The upper end of a fuse tube needs a fitting that seats the fuse link, takes a screw cap and gives a hook stick something to pull. Heights count from the tube's top end. The tube is 25 mm outside. Its wall may be cut into, but not the 17 mm liner inside it. The link has a 19 mm button, to be seated at 23 mm, and a 10 mm sheath that passes down the tube. The cap has an M22 x 1.5 thread and reaches down to 11 mm. When closed, the fitting stands between guide rods 33 mm apart. Behind it, 16.5 mm from the tube's axis, a stop lip covers the first 18 mm below the tube's end. The stick pulls forward with up to 200 N and needs a 25 mm opening. Gas from a fault pushes the cap upward.

A ring, a web and a socket in one piece call for a casting. Investment casting in aluminium bronze needs little cutting afterwards: the neck is faced and threaded, and the pin holes are drilled.

The socket is 30 mm outside and takes 35 mm of tube in a 25.3 mm bore, which leaves a thin, even gap for adhesive. Two 4 mm cross pins back up the bond against gas thrust. They cut only into the tube's wall. The rear pin sits at 28 mm depth, because its boss sticks out 17.5 mm from the axis and would hit the stop lip if it sat at 18 mm like the front one.

The neck's 13 mm bore passes the sheath and leaves a broad seat for the button.

The ring is 6 mm thick and 33 mm clear inside. A 200 N pull bends it with 200 × 19.5 / π = 1,240 N mm, which makes about 60 MPa. A rimmed web joins it to the socket.

CAD program (build123d, mm):

```python
"""Top ferrule. Ferrule and pull ring; its neck seats the link's button. With stock on the neck, it is the casting."""

from build123d import *

FOOT = (Align.CENTER, Align.CENTER, Align.MIN)
HEAD = (Align.CENTER, Align.CENTER, Align.MAX)
FERRULE_D = 30
CAST_R, BLEND_R = 0.8, 0.5  # inside corners of the castings
FERRULE_BORE = 25.3
FERRULE_DEPTH, SHOULDER_H, NECK_H, NECK_BORE, BAND_D, BAND_L = 35, 5, 23, 13, 31.5, 10
THREAD_D = 22
RELIEF_W = 3.15
RELIEF_D = 19.8
CHAMFER = 1
RING, RING_R, RING_WIRE = (56, -36), 19.5, 6
WEB, WEB_T, WEB_RIM = [(11, 0), (42, -23), (37, -FERRULE_DEPTH), (11, -FERRULE_DEPTH)], 5, 2.5
PIN_D, PIN_L, PIN_BOSS_R = 4, 18, 4.5
PINS = [(13, -18), (-13, -28), (13, -427)]  # they lie in notches of the tube's wall, clear of the liner
stock = 0

with BuildPart() as ferrule:
    with Locations((0, 0, -FERRULE_DEPTH)):
        Cylinder(FERRULE_D / 2, FERRULE_DEPTH + SHOULDER_H, align=FOOT)
    fillet(ferrule.edges().sort_by(Axis.Z)[-1], 2)
    Cylinder(THREAD_D / 2 + stock, NECK_H + stock, align=FOOT)
    if stock:
        fillet(ferrule.edges(Select.NEW), CAST_R)
    else:
        chamfer(ferrule.edges().sort_by(Axis.Z)[-1], CHAMFER)
        with BuildSketch(Plane.XY.offset(SHOULDER_H)):
            Circle(FERRULE_D / 2)
            Circle(RELIEF_D / 2, mode=Mode.SUBTRACT)
        extrude(amount=RELIEF_W, mode=Mode.SUBTRACT)
    with BuildSketch(Plane.XZ):  # web with a raised rim
        web = Polygon(*WEB, align=None)
    extrude(amount=WEB_T / 2 - 1, both=True)
    with BuildSketch(Plane.XZ):
        add(web)
        offset(amount=-WEB_RIM, mode=Mode.SUBTRACT)
    extrude(amount=WEB_T / 2, both=True)
    fillet(ferrule.edges(Select.NEW), BLEND_R)
    with Locations(Plane.XZ):
        with Locations(RING):
            Torus(RING_R, RING_WIRE / 2)
        fillet(ferrule.edges(Select.NEW), BLEND_R)
        with Locations(*PINS[:2]):
            Cylinder(PIN_BOSS_R, PIN_L)
            fillet(ferrule.edges(Select.NEW), BLEND_R)
    with Locations((0, 0, -FERRULE_DEPTH)):  # band round the mouth
        Cylinder(BAND_D / 2, BAND_L, align=FOOT)
    fillet(ferrule.edges(Select.NEW), BLEND_R)
    if not stock:
        with Locations(Plane.XZ), Locations(*PINS[:2]):
            Hole(PIN_D / 2)
    Cylinder(FERRULE_BORE / 2, FERRULE_DEPTH, align=HEAD, mode=Mode.SUBTRACT)
    Hole(NECK_BORE / 2)

result = ferrule.part
```
